Batteries are changed through a lift-off hatch in a drone's nose. This is its front half. Datum: nose tip at ground level; x left, y aft, z up, mm.

- Follow the nose surface: half-width/crown 63/316 at y 100, 97/368 at 240, 108/391 at 340
- Sill below: z = 226 + y·tan 5°; leave an open seam
- On the sill, measured along it: magnets Ø10 × 3, let in flush, at (±69, 150); holes Ø5.6, 6 deep, at (±87, 215)
- Clear a rain wall 6 high on the sill, 10 to 11.2 inside the outer surface, from y 50 aft; it bends inward round each magnet and hole, 9 to 10.2 from its centre
- Rear half bonds on at y 340; it has a Ø5.3 hole at (100.5, 290) and a matching slot at x −100.5
- Lifted by fingers under the right edge near y 288; no tools
- 30 m/s airflow, rain, −15 to +45 °C
- 60 a year

A double-curved cover with bosses inside is a natural powder print at 60 a year, and it needs no mould. PA12 at 1.3 mm follows the nose surface.

The edge stands 0.5 mm above the sill all round, so the hatch rests on its magnets and does not bind on paint. A 2 mm flange, 8 mm wide, stiffens that edge and stops short of the rain wall. Each magnet sits in a 16 mm boss.

Magnets hold down but locate poorly sideways. A tapered peg 65 mm behind each one therefore drops into the sill's hole; its point finds the hole before the magnets close.

The rear face has two 5 mm pegs for the other half: one fits the round hole, the other the slot. The frame there is cut away over the rain wall, which would otherwise hold the hatch open.

The part in build123d (millimetres):

```python
"""Hatch front."""

import math
from bisect import bisect
from functools import cache
from build123d import *

LENGTH = 2263
BOND = 0.3  # room for glue round a tube or plug in a printed bore, on the diameter
SLIDE = 0.3  # play of a plug-in joint in a printed bore
GAP = 0.5  # round hatches, lids and control surfaces
LEAD = 0.6  # lead-in at the mouth of a bore
FAR = 700  # reach of a cut that goes right through
HULL = [(0, 0, 236, 236, 2), (8, 15, 222, 252, 2), (30, 31, 208, 272, 2.1), (60, 47, 195, 293, 2.2), (100, 63, 181, 316, 2.25),
        (160, 81, 165, 342, 2.3), (240, 97, 150, 368, 2.45), (340, 108, 139, 391, 2.6), (450, 113, 134, 406, 2.8),
        (560, 114, 135, 414, 3), (700, 110, 144, 418, 3), (850, 103, 159, 416, 3), (1000, 95, 176, 405, 3), (1150, 85, 192, 391, 3),
        (1362, 70, 211, 372, 3), (1600, 58, 226, 354, 2.8), (1800, 51, 234, 340, 2.4), (1950, 47, 238, 332, 2.1),
        (2100, 41, 244, 326, 2), (2162, 36, 249, 321, 2)]
NOSE_TIP = 0.3
NOSE_END = 340
SPLIT_Y = 1362
HULL_WALL, WEB = 1.3, 2  # skin; frames, decks and beams
FRAME_W = 12
PEG_D = 5
PEG_L = 5
PEG_LEAD = 0.4
LAP = 12  # the fuselage is a stressed skin: aft of the nose, each length is bonded over a lip of the one ahead, and the glue works in shear
HATCH_REAR, HATCH_Z, HATCH_SLOPE, HATCH_R = 492, 226, 5, 35
HATCH_LIP = 8
LIP_FRONT = 30
ROOM_FRONT = 10
HATCH_MAGNETS, HATCH_PEGS, MAGNET_D, MAGNET_H, SILL_BOSS = ((69, 150), (102, 405)), ((87, 215), (106, 432)), 10, 3, (16, 7)
HATCH_GRIP, GRIP_TURN, GRIP = (-103, 288), 6, (9, 50, 20)  # recess for the fingers under the middle of the hatch's right edge: depth, length, height
COAMING = (10, 1.2, 6)
PITOT_Y = 59
PITOT_Z = 195
PITOT_D = 12
AIRSPEED_AT, AIRSPEED_SIZE, STATIC_X = (0, 150, 184), (22, 30, 10), -40  # the static port opens on the right side
PACK_Y = 367
TRAY_Z = 205
BEAM_HOLE, BEAM_HOLE_D = (40, 181), 32
TRAY_SCREWS = [(x, PACK_Y + y) for y in (-112, 112) for x in (-13, 13)]
SEAT_Z = 350
SEAT_REAR = 1092
SLOT_PLAY = 2
UP = (0, 0, 1)
DOWN = (0, 0, -1)
AFT = (0, 1, 0)
LEFT = (1, 0, 0)
RIGHT = (-1, 0, 0)
UNDER_TOP = (Align.CENTER, Align.CENTER, Align.MAX)
CUT = Mode.SUBTRACT


def block(x=(-FAR, FAR), y=(-FAR, LENGTH), z=(-FAR, FAR)):
    (x0, x1), (y0, y1), (z0, z1) = sorted(x), sorted(y), sorted(z)
    return Solid.make_box(x1 - x0, y1 - y0, z1 - z0, Plane((x0, y0, z0)))


def about(middle, width):
    return middle - width / 2, middle + width / 2


def rod(start, way, d, length):
    return Solid.make_cylinder(d / 2, length, Plane(start, z_dir=way))


def bore(mouth, way, d, depth, lead=LEAD):
    """A hole from its mouth along way, with a lead-in."""
    outline = Wire.make_polygon([(0, 0, -1), (d / 2 + lead, 0, -1), (d / 2 + lead, 0, 0), (d / 2, 0, lead), (d / 2, 0, depth), (0, 0, depth)])
    return Plane(mouth, z_dir=way) * Solid.revolve(Face(outline), 360, Axis.Z)


def slot_bore(place, d, depth, lead=1):
    """A hole along the place's z, drawn out along its x, with a lead-in."""
    with BuildPart() as hole:
        for z, flare in ((-1, lead), (0, lead), (lead, 0), (depth, 0)):
            with BuildSketch(Plane.XY.offset(z)):
                SlotCenterToCenter(SLOT_PLAY, d + 2 * flare)
        loft(ruled=True)
    return place * hole.part.solid()


def pad(x, y, z, width, length, radius):
    """A block with round corners between two heights."""
    outline = Face.make_rect(width, length, Plane((x, y, z[0])))
    return Solid.extrude(outline.fillet_2d(radius, outline.vertices()), (0, 0, z[1] - z[0]))


def facing(origin, z_dir, x_dir=None):
    return Location(Plane(origin, x_dir=x_dir, z_dir=z_dir))


def sides(*solids):
    return [*solids, *(solid.mirror(Plane.YZ) for solid in solids)]


HATCH_FRAME = Location((0, 0, HATCH_Z), (HATCH_SLOPE, 0, 0))
GRIP_FRAME = HATCH_FRAME * Location(HATCH_GRIP, GRIP_TURN)


def between(rows, at):
    """The row at a station, on curves that pass through the given rows and never overshoot them."""
    rates = [[(v - u) / (b[0] - a[0]) for u, v in zip(a, b)] for a, b in zip(rows, rows[1:])]
    slopes = [rates[0], *([2 * p * q / (p + q) if p * q > 0 else 0 for p, q in zip(a, b)] for a, b in zip(rates, rates[1:])), rates[-1]]
    k = min(max(bisect([row[0] for row in rows], at) - 1, 0), len(rows) - 2)
    h = rows[k + 1][0] - rows[k][0]
    t = (at - rows[k][0]) / h
    return [(1 + 2 * t) * (1 - t) ** 2 * a + t * (1 - t) ** 2 * h * p + t * t * (3 - 2 * t) * b + t * t * (t - 1) * h * q
            for a, b, p, q in zip(rows[k], rows[k + 1], slopes[k], slopes[k + 1])]


def stations(start, end, count):
    return [start + (end - start) * k / (count - 1) for k in range(count)]


def handle(fullness):
    """How far the poles of a section's quarter stand from its ends."""
    return (8 * 2 ** (-1 / fullness) - 4) / 3


def oval(y, half, low, mid, high, below, above, lean=0.0):
    """A section across y, widest at the height mid, with a fullness below and above. With lean, both halves fall in from there and leave a chine."""
    quarters = []
    for side, reach, n in ((1, high - mid, above), (-1, high - mid, above), (-1, low - mid, below), (1, low - mid, below)):
        k = handle(n)
        poles = [(side * half, y, mid), (side * half * (1 - lean * k), y, mid + k * reach), (side * half * k * (1 - lean), y, mid + reach), (0, y, mid + reach)]
        quarters.append(Edge.make_bezier(*(poles if side * reach > 0 else poles[::-1])))
    return Wire(quarters)


def hull_row(y):
    """Half width, keel, crown and fullness. Laid out over the root of y, so that the nose is round."""
    return between([(math.sqrt(row[0]), *row[1:]) for row in HULL], math.sqrt(y))[1:]


def hull_section(y, wall=0.0):
    half, keel, crown, n = hull_row(y)
    half_in, keel_in, crown_in = (wall * math.hypot(1, b - a) for a, b in zip((half, keel, crown), hull_row(y + 1)))
    return oval(y, half - half_in, keel + keel_in, (keel + crown) / 2, crown - crown_in, n, n)


def hull(start, end, wall=0.0):
    """A length of the fuselage, or with wall the room inside it."""
    if start <= LIP_FRONT:
        steps = [start + (end - start) * t * (0.15 + 0.85 * t) for t in stations(0, 1, 25)]
    else:
        steps = stations(start, end, 3 + round((end - start) / 35))
    return Solid.make_loft([hull_section(y, wall) for y in steps])


def peg_places(y, side):
    """On one side of a ring frame: one in the shell and one in the hatch."""
    half, keel, crown, _ = hull_row(y)
    x = half - FRAME_W / 2 - 1.5
    return [facing((side * x, y, z), AFT, LEFT) for z in about((keel + crown) / 2, (crown - keel) / 5)]


def pegs(y):
    return [place * rod((0, 0, -1), UP, PEG_D, PEG_L + 1) for side in (1, -1) for place in peg_places(y, side)]


def peg_holes(y):
    """Round on the left, and slots on the right, which take up the difference in width between two prints"""
    size = PEG_D + SLIDE, PEG_L + 1, PEG_LEAD
    return [*(place * bore((0, 0, 0), UP, *size) for place in peg_places(y, 1)), *(slot_bore(place, *size) for place in peg_places(y, -1))]


def lap(y):
    """A lip that stands aft from a ring frame, inside the skin of the next length and under its deck."""
    wall, deck = HULL_WALL + BOND / 2, SEAT_Z - WEB - BOND / 2
    with BuildPart() as inside:
        add(hull(y - LAP, y + LAP + 1, wall + HULL_WALL))
        if y < SEAT_REAR:
            add(block(z=(deck - HULL_WALL, FAR)), mode=CUT)
    with BuildPart() as lip:
        add(Solid.make_loft([hull_section(at, wall + lead) for at, lead in ((y - 1, 0), (y + LAP - 1.5, 0), (y + LAP, 0.4))], ruled=True))
        add(hull(y - LAP / 2, y, HULL_WALL / 2))  # its root, in the skin
        add(inside.part, mode=CUT)
        if y < SEAT_REAR:
            add(block(y=(y, LENGTH), z=(deck, FAR)), mode=CUT)
    return lip.part


def ring_frame(y0, y1):
    middle = (y0 + y1) / 2
    with BuildPart() as frame:
        add(block(y=(y0, y1)))
        add(Solid.extrude(Face(hull_section(middle, FRAME_W)).moved(Pos(0, -FRAME_W, 0)), (0, 2 * FRAME_W, 0)), mode=CUT)
    return frame.part


def hull_length(start, end, inside=(), outside=()):
    """A length of shell with a ring frame at each bonded joint. inside: what stands in its room; outside: what is added to its skin."""
    with BuildPart() as room:
        add(hull(max(start, ROOM_FRONT), end, HULL_WALL))
        if start == NOSE_END:
            add(ring_frame(start - WEB, start + WEB), mode=CUT)
        if end != SPLIT_Y:
            add(ring_frame(end - WEB, end + WEB), mode=CUT)
        add(inside, mode=CUT)
    with BuildPart() as shell:
        add(hull(start, end))
        for solid in outside:
            add(solid)
        add(room.part, mode=CUT)
        if start == NOSE_END:
            add(peg_holes(start), mode=CUT)
        if end == NOSE_END:
            add(pegs(end))
        elif end != SPLIT_Y:
            add(lap(end))
    return shell.part


def hatch_prism(grow=0.0):
    """The hatch seen from the side, drawn across the fuselage."""
    sill = lambda y: HATCH_Z + y * math.tan(math.radians(HATCH_SLOPE)) - grow
    front, rear = -FRAME_W - grow, HATCH_REAR + grow
    with BuildPart() as prism:
        with BuildSketch(Plane.YZ) as side:
            Polygon((front, sill(front)), (rear, sill(rear)), (rear, FAR + grow), (front, FAR + grow), align=None)
            fillet(side.vertices().sort_by(Axis.Y)[1], HATCH_R + grow)
        extrude(amount=FAR / 2 + grow, both=True)
    return prism.part


def hatch_lips(start, end):
    """The flanges on both sides of the seam, with the bosses of magnets and pegs."""
    with BuildPart() as lips:
        add(hatch_prism(WEB))
        add(hatch_prism(-WEB - GAP), mode=CUT)
        add(hull(max(start - 3, LIP_FRONT), end + 3, HATCH_LIP), mode=CUT)
    return [lips.part, *(place * rod((0, 0, -SILL_BOSS[1]), UP, SILL_BOSS[0], 2 * SILL_BOSS[1]) for place in on_sill(HATCH_MAGNETS + HATCH_PEGS, start, end))]


def on_sill(points, start, end):
    return [HATCH_FRAME * Pos(side * x, y) for x, y in points for side in (1, -1) if start < y < end]


def battery_beam(y):
    """A cross wall under the battery tray, with bosses if the tray is screwed to it."""
    with BuildPart() as beam:
        add(block(y=about(y, WEB), z=(0, TRAY_Z)))
        add(sides(rod((BEAM_HOLE[0], y - WEB, BEAM_HOLE[1]), AFT, BEAM_HOLE_D, 2 * WEB)), mode=CUT)
    return [beam.part, *(rod((x, y, TRAY_Z), DOWN, 8, 13) for x, at in TRAY_SCREWS if at == y)]


STATIC_PORT = STATIC_X, AIRSPEED_AT[1], AIRSPEED_AT[2] + AIRSPEED_SIZE[2] / 2


def finger_grip(wall, top):
    depth, length, height = GRIP
    return GRIP_FRAME * pad(0, 0, (-height - wall, top), 2 * (depth + wall), length + 2 * wall, 4 + wall)


@cache
def nose_length():
    x, y, z = AIRSPEED_AT
    inside = [*hatch_lips(NOSE_TIP, NOSE_END), *battery_beam(TRAY_SCREWS[0][1]),
              rod((0, PITOT_Y, PITOT_Z + 11), DOWN, PITOT_D + 3, 30), pad(x, y, (0, z), AIRSPEED_SIZE[0], AIRSPEED_SIZE[1] - 6, 3),
              rod(STATIC_PORT, RIGHT, 5, 40), finger_grip(HULL_WALL, 0)]
    return hull_length(NOSE_TIP, NOSE_END, inside)


length = nose_length()
start = NOSE_TIP
end = NOSE_END

with BuildPart() as hatch:
    add(length)
    add(hatch_prism(-GAP), mode=Mode.INTERSECT)
    with Locations(*on_sill(HATCH_MAGNETS, start, end)):
        Cylinder((MAGNET_D + BOND) / 2, 2 * MAGNET_H, mode=CUT)
    with Locations(*[place * Pos(0, 0, 2 * GAP) for place in on_sill(HATCH_PEGS, start, end)]):
        Cone(PEG_D / 4, PEG_D / 2, PEG_L + 2 * GAP, align=UNDER_TOP)
    add(HATCH_FRAME * block(about(0, 2 * (hull_row(NOSE_END)[0] - COAMING[0] + 1)), about(NOSE_END, 2 * FRAME_W), (0, COAMING[2] + 1)), mode=CUT)  # its frames clear the coaming

result = hatch.part
```
